Each hip of the exoskeleton hangs ahead of its carriage on two parallel rods, one 64 mm above the other. Distances are rearward from the hip axis. The hip's block has 12 mm reamed bores from 137 to 190 mm. A loose spacer tube, 12 mm inside, fills 190 to 235. The carriage's 12 mm bores run through two lugs, from 235 to 261 and from 289 to 321, with an open gap between. One M6 screw in the block and two in the carriage press on each rod. The hip's end stop puts 60 N m on the pair, and with the leg's weight that is about 1.1 kN along a rod, in both directions. The fitter must be able to push both rods home together by hand. Four a year.

The screws press on the rod's surface and have to hold 1.1 kN by their grip, so it should be hard and tough rather than light. It is quenched and tempered 42CrMo4 bar, faced on the lathe, ground and chromed. The stress is small: 1.1 kN on 111 mm² is 10 MPa.

Two rods that enter two bores side by side bind if their spacing is slightly out. Each is therefore ground to 11.9 mm, 0.1 under the bores, and the screws take up the play once the rods are home.

Block, tube and carriage are 184 mm long together. The rod is 195 mm, so it fills every bore and stands 11 mm out behind the carriage. Both ends have 0.5 mm chamfers to find the bores. There are no flats, threads or shoulders, so it goes in either way round.

The model, in build123d:

```python
"""Arm rod. z = 0 is its front end, 137 mm behind the hip axis, and Z runs rearward."""

import functools
from build123d import *

LEAD_IN = 0.5
PAIR_FIT = 0.1
ARM_ROD_D, ARM_ROD_L = 12, 195
ABOVE, BELOW = (Align.CENTER, Align.CENTER, Align.MIN), (Align.CENTER, Align.CENTER, Align.MAX)
Z = Vector(0, 0, 1)
piece = functools.cache


def drill(points, way, d, depth, lead=0):
    """Holes from the points along way, with a lead-in chamfer at the mouth."""
    with Locations(*[Plane(origin=p, z_dir=-way) for p in points]):
        Cylinder(d / 2, depth, align=BELOW, mode=Mode.SUBTRACT)
        if lead:
            Cone(d / 2, d / 2 + lead, lead, align=BELOW, mode=Mode.SUBTRACT)


def round_bar(d, length, taps=(), size=6, depth=0):
    """A bar along Z with chamfered ends; taps names the ends, 0 and 1, that are tapped."""
    with BuildPart() as part:
        Cylinder(d / 2, length, align=ABOVE)
        chamfer(part.edges().filter_by(GeomType.CIRCLE), LEAD_IN)
        for end in taps:
            drill([(0, 0, end * length)], -Z if end else Z, size, depth)
    return part.part


@piece
def make_arm_rod():
    return round_bar(ARM_ROD_D - PAIR_FIT, ARM_ROD_L)


result = make_arm_rod()
```
